This is the left half of a toy coupe's bonnet, with its fender. When the car becomes a robot, it is the front of the lower leg.

- Datum: x left from the centre plane, y back from the nose, z up from the ground.
- Nose: swings on a 2.5 × 16 mm headed pin along x, at y = 26, z = 45.9. Its knuckle fills x 11.4–18.5.
- Shin below: top face at z = 41, with 2.4 mm holes at (5, 33.5), (5, 62) and (30.6, 68).
- Leg slider: x 10.8–24.8, top at z = 43. It slides 30 mm along y and must not lift.
- Windscreen: its foot comes down to z = 55 behind the cowl. Its snap finger, 8 mm wide on the centre plane, has its front at y = 69.1 and hooks forward under an edge at z = 44.7.
- Wheel: 38 mm across, centred at y = 44, z = 19.
- Loads: 15 N from the windscreen; 0.45 N m at the nose's hinge.
- Styling: vent, washer jet, panel groove.
- 100,000 a year.

A show surface must also carry a hinge, a slide and a catch, so everything functional hangs from its underside. It is one injection moulding in turquoise ABS with a 1.8 mm skin. ABS is tough and needs no paint.

Three 4.6 mm bosses reach down to z = 41 with 1.7 mm pilots. The screws come up through the shin, so none shows on the bonnet.

Two cheeks, x 6.3–10 and 19.5–23.5, straddle the nose's knuckle. Their eyes are 0.03 mm under the pin, and a gusset behind each takes the hinge's twist into the skin.

Two 1.2 mm ribs at x = 11.7 and 23.9 end at z = 43.1, 0.1 mm above the slider. They run along nearly the whole shin, so the slider stays held down when drawn out.

A 2 mm ledge with its top at z = 54.8 takes the windscreen's foot. Beside it, next to the centre plane, a 1.6 mm wall ends at z = 44.7 for the finger, and leans as the finger swings.

The part in build123d (millimetres):

```python
"""Left bonnet."""

import functools
import math
from build123d import *

DRAFT, FIT_DRAFT = 1.0, 0.6
SKIN, WALL, RIB = 1.8, 1.6, 1.2  # car panels, robot shells, ribs
SEAM = 0.3
GROOVE_WIDE = 0.6
GROOVE_DEEP = 0.5
SLIDE_PLAY = 0.1
LEAD_IN = 0.3
PIN_D = 2.5
ANKLE_PIN_LONG = 16
PIN_COLLAR = 1.2
TIGHT = 0.03
PILOT = 1.7
BOSS = 4.6
FRONT_AXLE = 44
WHEEL_R = 19
ARCH_R = 20.5
SILL = 11.5
BELT = 55
DOOR_SEAM = 78
SPINE = 35  # height of the robot's middle plane
ANKLE = (15, 26, 45.9)
LEG_X = 17.8
DECK = [  # bonnet and fenders; y: (x, z) from the centre line to the sill
    (-4, [(0, 42.6), (10, 42.6), (18, 41.2), (24, 38.6), (33, 38.8), (41, 38.8), (47.3, 35), (48.2, 26), (48.5, 16), (48.8, 4)]),
    (12, [(0, 46.3), (10, 46.3), (19, 45.2), (25, 42.6), (33, 43.2), (41.5, 43.9), (48.3, 41), (48.8, 30), (49, 17), (49.3, 4)]),
    (28, [(0, 49.7), (11, 49.7), (21, 48.8), (29, 46.6), (35.5, 46.9), (42.5, 47.6), (49.5, 45.4), (49.6, 34), (49.8, 18), (50.1, 4)]),
    (45, [(0, 52.6), (12, 52.6), (24, 51.6), (33, 49.8), (38, 49.8), (44, 50.3), (49.9, 48.4), (50, 36), (50.2, 19), (50.5, 4)]),
    (62, [(0, 55.4), (13, 55.4), (27, 54.4), (37, 52.9), (41, 52.6), (45.5, 52.8), (49.5, 50.2), (49.7, 37), (49.9, 19), (50.2, 4)]),
    (80, [(0, 58.8), (14, 58.8), (29, 57.4), (39, 55.8), (43, 55.3), (46.3, 54.8), (49.2, 51), (49.5, 38), (49.8, 19), (50.1, 4)]),
]
FACE = [  # front face; z: (x, y) from the centre line round the corner
    (2, [(0, 0.9), (9, 0.9), (20, 2.8), (31, 7.4), (41, 12), (49, 18), (56, 29)]),
    (16, [(0, 1.4), (9, 1.4), (20, 3.3), (31, 7.9), (41, 12.5), (49, 18.5), (56, 29.5)]),
    (30, [(0, 2.1), (9, 2.1), (20, 4), (31, 9), (41, 13.8), (49, 19.6), (56, 30.5)]),
    (44, [(0, 3.8), (9, 3.8), (20, 5.9), (31, 11.4), (41, 16.4), (49, 22), (56, 32.5)]),
    (58, [(0, 6.8), (9, 6.8), (20, 9.2), (31, 15.2), (41, 20.4), (49, 26), (56, 36)]),
]
BROW_R = 3
NOSE_SEAM = [(-1, 11), (11.4, 12.5), (10.2, 28.85), (19.1, 28.85), (19.1, 22.5), (20.5, 14.2), (23.7, 12.8), (39.5, 20.6), (45, 22.2), (53, 29.6)]
KNUCKLE_R = 2.7
ANKLE_LUGS = [(6.3, 10), (19.5, 23.5)]
BONNET_GROOVE = [(23.7, 12.8), (28.6, 28), (34, 45), (39.3, 62), (43.4, 79)]
VENT = [(13.8, 35.5), (28.2, 34.5), (33.2, 60), (18.2, 58.5)]
VENT_FLOOR = [(32, 46.8), (40, 47.6), (44, 50), (62, 54.4)]  # (y, z)
WASHER_JET = (31, 64.5, 3.6, 2.6)  # x, y, wide, long
COWL = (68, 38, 76.6)  # y on the centre line; x and y of the windscreen's corner
SHIN_SCREWS, SHIN_TOP, KEEPER_RIBS = [(5.0, 33.5), (5.0, 62), (30.6, 68)], 41, (LEG_X - 6.1, LEG_X + 6.1)
LEDGE_X, LEDGE_Z, LEDGE_RAMP = (8.5, 26), (52.8, BELT - 0.2), 74.5  # under the windscreen's foot
CATCH_Y = (69.1, 70.4)
CATCH_Z = 44.7
LEG_DEEP = 8
PLANES = {"X": Plane.YZ, "Y": Plane.XZ, "Z": Plane.XY}
CUT, KEEP = Mode.SUBTRACT, Mode.INTERSECT


def polygon(points, r=0.0):
    """A closed outline, its corners rounded by r."""
    turning = sum(a[0] * b[1] - b[0] * a[1] for a, b in zip(points, [*points[1:], points[0]]))
    with BuildSketch() as sketch:
        Polygon(*(points if turning > 0 else points[::-1]), align=None)
        if r:
            fillet(sketch.vertices(), r)
    return sketch.sketch


def rectangle(u0, u1, v0, v1, r=0.0):
    return polygon([(u0, v0), (u1, v0), (u1, v1), (u0, v1)], r)


def circle(u, v, d):
    with BuildSketch() as sketch:
        with Locations((u, v)):
            Circle(d / 2)
    return sketch.sketch


def oval(u, v, wide, high):
    with BuildSketch() as sketch:
        with Locations((u, v)):
            SlotOverall(wide, high)
    return sketch.sketch


def stroke(points, wide):
    """A band of that width along a line of points."""
    line = [Vector(*p) for p in points]
    across = [(line[min(k + 1, len(line) - 1)] - line[max(k - 1, 0)]).normalized().cross(Vector(0, 0, wide / 2)) for k in range(len(line))]
    return polygon([tuple(p)[:2] for p in [p + a for p, a in zip(line, across)] + [p - a for p, a in zip(line, across)][::-1]])


def grown(sketch, by):
    """The outline moved outward, or inward if negative."""
    if not by:
        return sketch
    face = Face(sketch.face().outer_wire().offset_2d(by, kind=Kind.INTERSECTION))
    return Sketch([face if face.normal_at().Z > 0 else -face])


def prism(sketch, axis, start, end, draft=DRAFT):
    """The sketch, which is (y, z), (x, z) or (x, y), extruded along that axis. It has its size at start and narrows toward end."""
    way = Vector(*(float(axis == name) for name in "XYZ"))
    plane = Plane(way * start, PLANES[axis].x_dir, PLANES[axis].z_dir)
    ahead, solids = way * math.copysign(1, end - start), []
    for face in (plane * sketch).faces():
        solid = extrude(face, abs(end - start), dir=ahead, mode=Mode.PRIVATE).solid()
        walls = [f for f in solid.faces() if abs(f.normal_at().dot(way)) < 0.5]
        solids.append(solid.draft(walls, Plane(way * start, z_dir=ahead), draft) if draft else solid)
    return Part(solids)


def pocket(sketch, axis, start, end, draft=DRAFT):
    add(prism(sketch, axis, start, end, draft), mode=CUT)


def hole(u, v, d, axis, start, end, draft=0.0):
    pocket(circle(u, v, d), axis, start, end, draft)


def bore(u, v, d, axis, start, end, draft=0.0):
    """A hole that takes a screw, pin or peg, with its lead-in."""
    hole(u, v, d, axis, start, end, draft)
    hole(u, v, d + 2 * LEAD_IN, axis, start, start + math.copysign(LEAD_IN + 0.1, end - start), 45)


def eye(u, v, axis, start, end, d=PIN_D, tight=TIGHT):
    """The hole for a hinge's pin, which goes in at start."""
    bore(u, v, d - tight, axis, start, end)


def block(x0, x1, y0, y1, z0, z1):
    return prism(rectangle(x0, x1, y0, y1), "Z", z0, z1, 0)


def spline(points):
    spans = len(points) - 3
    return Edge.make_bspline(points, [0] * 3 + list(range(spans + 1)) + [spans] * 3, 3)


def sculpted(rows, axis, inset, closing=()):
    """A solid lofted along Y or Z through spline sections, its skin moved in by inset. Straight lines through closing shut each section."""
    place = (lambda s, u, v: Vector(u, s, v)) if axis == "Y" else (lambda s, u, v: Vector(u, v, s))
    net = [[place(station, *pole) for pole in poles] for station, poles in rows]
    wires, way = [], place(1, 0, 0)
    for i, row in enumerate(net):
        middle, poles = sum(row, Vector()) / len(row), []
        for j, pole in enumerate(row):
            along = sum(((row[k + 1] - row[k]).normalized() for k in (j - 1, j) if 0 <= k < len(row) - 1), Vector())
            normal = along.cross(net[min(i + 1, len(net) - 1)][j] - net[max(i - 1, 0)][j]).normalized()
            flat = normal - way * normal.dot(way)
            poles.append(pole - flat * (inset / flat.dot(flat)) * math.copysign(1, flat.dot(pole - middle)))
        corners = [poles[-1], *(place(rows[i][0], *c) for c in closing), poles[0]]
        wires.append(Wire([spline(poles), *(Edge.make_line(a, b) for a, b in zip(corners, corners[1:]))]))
    return Part([Solid.make_loft(wires)])


def whole(half):
    return [(-u, v) for u, v in half[:0:-1]] + half


@functools.cache
def deck(inset):
    return sculpted([(y, whole(poles)) for y, poles in DECK], "Y", inset)


@functools.cache
def face(inset):
    return sculpted([(z, whole(poles)) for z, poles in FACE], "Z", inset, [(60, 90), (-60, 90)])


@functools.cache
def front(inset):
    """Nose, bonnet and fender of the left side as one solid; the outer one has its brow rounded."""
    solid = (deck(inset) & face(inset)).solid()
    if inset == 0:
        solid = solid.fillet(BROW_R, [e for e in solid.edges() if e.center().Z > 15 and e.center().Y < 30])
    return Part([solid]) & block(-2 - inset, 60, -10, 79 + inset / 2, 8 - inset, 70)


def arch(axle):
    """A wheel arch in side view, opening a little toward the sill."""
    with BuildSketch() as sketch:
        with BuildLine():
            top = CenterArc((axle, WHEEL_R), ARCH_R, 2, 176)
            Polyline(top @ 1, (axle - ARCH_R - 0.6, 2), (axle + ARCH_R + 0.6, 2), top @ 0)
        make_face()
    return sketch.sketch


def ahead_of_cowl(gap):
    """In plan, all that lies in front of the windscreen's foot and the door seams."""
    middle, x, y = COWL
    radius = (x * x + (y - middle) ** 2) / (2 * (y - middle))
    return rectangle(-60, 60, -10, DOOR_SEAM - gap) - circle(0, middle + radius, 2 * (radius + gap))


def nose_plan():
    return polygon([(-1, -8), (53, -8), *NOSE_SEAM[::-1]])


def vent(by):
    """The bonnet vent's hollow; grown by the wall it is the bulge under it."""
    floor = [(y, z - by) for y, z in VENT_FLOOR]
    return prism(grown(polygon(VENT, 2.5), by + 0.8), "Z", 58, 43, 8) & prism(polygon([(30, floor[0][1]), *floor[1:], (66, floor[-1][1] + 1), (66, 60), (30, 60)]), "X", 5, 45, 0)


@functools.cache
def bonnet_bounds():
    """The bonnet half's share of the front. Its edges lean in, so the cavity forms them."""
    plan = (ahead_of_cowl(SEAM / 2) & rectangle(SEAM / 2, 58, 0, 90)) - grown(nose_plan(), SEAM / 2)
    return prism(plan, "Z", 48, 62, FIT_DRAFT).fuse(prism(plan, "Z", 48, SILL, -FIT_DRAFT))


def ledge_plan():
    return rectangle(*LEDGE_X, 60, DOOR_SEAM) - ahead_of_cowl(2.5)


def catch_face():
    """The back of the wall under the cowl, as (y, z) from its lower edge up. It leans as the windscreen's finger swings."""
    return [(CATCH_Y[0] - 0.2, CATCH_Z), (COWL[0] - 0.3, BELT + 0.2)]


@functools.cache
def make_bonnet_left():
    _, pin_y, pin_z = ANKLE
    with BuildPart() as bonnet:
        add(front(0))
        add(front(SKIN) - vent(WALL), mode=CUT)
        add(vent(0), mode=CUT)
        add(prism(stroke(BONNET_GROOVE, GROOVE_WIDE + 0.2), "Z", 40, 60, 0) - deck(GROOVE_DEEP), mode=CUT)
        add(prism(oval(*WASHER_JET), "Z", 53.6, 56, 12) & deck(-0.4))
        under = front(SKIN - 0.5) - vent(0.8)
        for x0, x1 in ANKLE_LUGS:
            cheek = prism(circle(pin_y, pin_z, 2 * KNUCKLE_R) + rectangle(pin_y - KNUCKLE_R - 0.1, pin_y + KNUCKLE_R + 0.1, pin_z, 52), "X", x0 - 1, x1 + 1, 0)
            add(cheek & prism(rectangle(x0, x1, pin_y - KNUCKLE_R, pin_y + KNUCKLE_R), "Z", 50, 42) & under)
            gusset = prism(polygon([(pin_y + 1.4, pin_z - 2.3), (pin_y + 8, pin_z - 2.3), (pin_y + 20, 51), (pin_y + 1.4, 51)]), "X", x0, x1, 0)
            add(gusset & prism(rectangle(x0 + 0.2, x0 + 2.2, pin_y + 1.6, 50), "Z", 43, 52, -FIT_DRAFT) & under)
        # Ribs that keep the knee slider down over the shin's whole length
        ribs = [prism(rectangle(x - RIB / 2, x + RIB / 2, 31, DOOR_SEAM - 0.3), "Z", SPINE + LEG_DEEP + SLIDE_PLAY, 58, -FIT_DRAFT) for x in KEEPER_RIBS]
        add([rib & under for rib in ribs])
        x, y = SHIN_SCREWS[1]
        add(prism(rectangle(x - RIB / 2, x + RIB / 2, y + 1.5, COWL[0] - 0.6), "Z", CATCH_Z + 0.5, 58, -FIT_DRAFT) & under)
        wall = prism(rectangle(0.7, 6.5, 60, 75), "Z", CATCH_Z - 1, 58, -FIT_DRAFT)
        add(wall & block(0, 10, COWL[0] - 1, 75, 50, BELT + 0.2))
        for x, y in SHIN_SCREWS:
            add(prism(circle(x, y, BOSS), "Z", SHIN_TOP, 58, -FIT_DRAFT) & under)
            bore(x, y, PILOT, "Z", SHIN_TOP, 48.5 if y < 50 else 53, FIT_DRAFT)
        add(bonnet_bounds(), mode=KEEP)
        pocket(arch(FRONT_AXLE), "X", 40, 60, 0)
        # The ledge that the windscreen stands on, and the wall that its finger snaps under
        (low, high), (edge, top) = LEDGE_Z, catch_face()
        add(prism(ledge_plan(), "Z", low, high + 1) & prism(polygon([(60, low - 1), (DOOR_SEAM + 2, low - 1), (DOOR_SEAM + 2, low + 0.3), (LEDGE_RAMP, high), (60, high)]), "X", 0, 40, 0))
        add([rib & block(0, 40, COWL[0] - 2, 80, 40, low + 0.5) for rib in ribs])
        add(prism(polygon([edge, top, (top[0] - WALL, top[1]), (edge[0] - WALL, edge[1])]), "X", 0, 10, 0) & wall)
        hole(pin_y, pin_z, PIN_D + PIN_COLLAR + 0.3, "X", 0, ANKLE_LUGS[0][0])
        eye(pin_y, pin_z, "X", ANKLE_LUGS[0][0], ANKLE_LUGS[0][0] + ANKLE_PIN_LONG + 0.1)
    return bonnet.part


result = make_bonnet_left()
```
